Two fume ports in the wall of a laser cutter's bed, each 85 mm long and 170 mm high, are opened and shut together by one air cylinder, and this part is the gate that slides over them. Along the wall from the rear edge of the first port, the second begins at 195 mm; the cylinder's rod, with an M8 thread in its end, lies level with the ports' middle and 35 mm off the wall, and its end face moves from -14 mm (shut) to +86 mm (open) with up to 480 N. Strips above and below guide the gate in rebates 3.5 mm deep and 201 mm apart, with lips 180 mm apart, the lower strip beginning at +5 mm; sparks and fine metal dust come with the air, and 960 gates are needed a year.

One stroke of 100 mm has to clear both ports, so the plate is 304 mm long with a single 85 x 170 mm window. Shut, solid plate covers both ports. Open, the window stands over the second port, and the plate's tail has passed the first by 1 mm.

The gate is laser-cut from 3 mm mild steel and folded once. At 200 mm high it has 1 mm of play between the strips, and 0.5 mm in their depth. Zinc plating adds only hundredths of a millimetre to that fit.

The folded lug takes the rod's screw. It is only 60 mm high, because a full-height one would run into the lower strip. If the gate jams, the lug's root sees 480 N x 32 mm / 90 mm³ = 171 MPa, below the 235 MPa yield. In 2 mm sheet it would be 384 MPa.

CAD program (OpenSCAD, mm):

```openscad
// Fume gate, drawn shut. x runs along the wall, with the first port's rear edge at 250;
// the wall's face is at y = 915, and the ports' middle at z = 0.

$fn = 96;

WALL_Y = [915, 1100];
SHIELD_T = 3;  // thickness of the gate's sheet
GATE_Y = 880;
GATE_STROKE = 100;
GATE_H = 200;
GATE_X = [236, 540];
PORT_X = [250, 445];
PORT_W = 85;
PORT_H = 170;
SIDES = [-1, 1];  // below, above
CLEAR_8 = 9;  // ISO 273, M8
eps = 0.01;

y = WALL_Y[0] - 0.2;

function arc(centre, r, from, to, steps = 24) =
    [for (i = [0:steps]) let (a = from + (to - from) * i / steps) centre + r * [cos(a), sin(a)]];

// The sheet's section, bent at an inside radius of its thickness
module bent_profile() {
    centre = [GATE_X[0] + 2 * SHIELD_T, y - 2 * SHIELD_T];
    polygon(concat(
        [[GATE_X[1], y]],
        arc(centre, 2 * SHIELD_T, 90, 180),
        [[GATE_X[0], GATE_Y - 20], [GATE_X[0] + SHIELD_T, GATE_Y - 20]],
        arc(centre, SHIELD_T, 180, 90),
        [[GATE_X[1], y - SHIELD_T]]
    ));
}

module rounded_rectangle(size, r) {
    offset(r = r) offset(delta = -r) square(size);
}

module gate() {
    difference() {
        linear_extrude(GATE_H, center = true) bent_profile();

        // the lug passes between the guides
        for (s = SIDES)
            translate([GATE_X[0] - eps, GATE_Y - 20 - eps, s > 0 ? 30 : -GATE_H])
                cube([8 + eps, y - GATE_Y + 20 + 2 * eps, GATE_H - 30]);

        // port
        translate([PORT_X[1] - GATE_STROKE, y + eps, -PORT_H / 2])
            rotate([90, 0, 0])
                linear_extrude(SHIELD_T + 2 * eps)
                    rounded_rectangle([PORT_W, PORT_H], 10);

        // screw hole in the lug
        translate([GATE_X[0] - eps, GATE_Y, 0])
            rotate([0, 90, 0])
                cylinder(d = CLEAR_8, h = SHIELD_T + 2 * eps);
    }
}

gate();
```
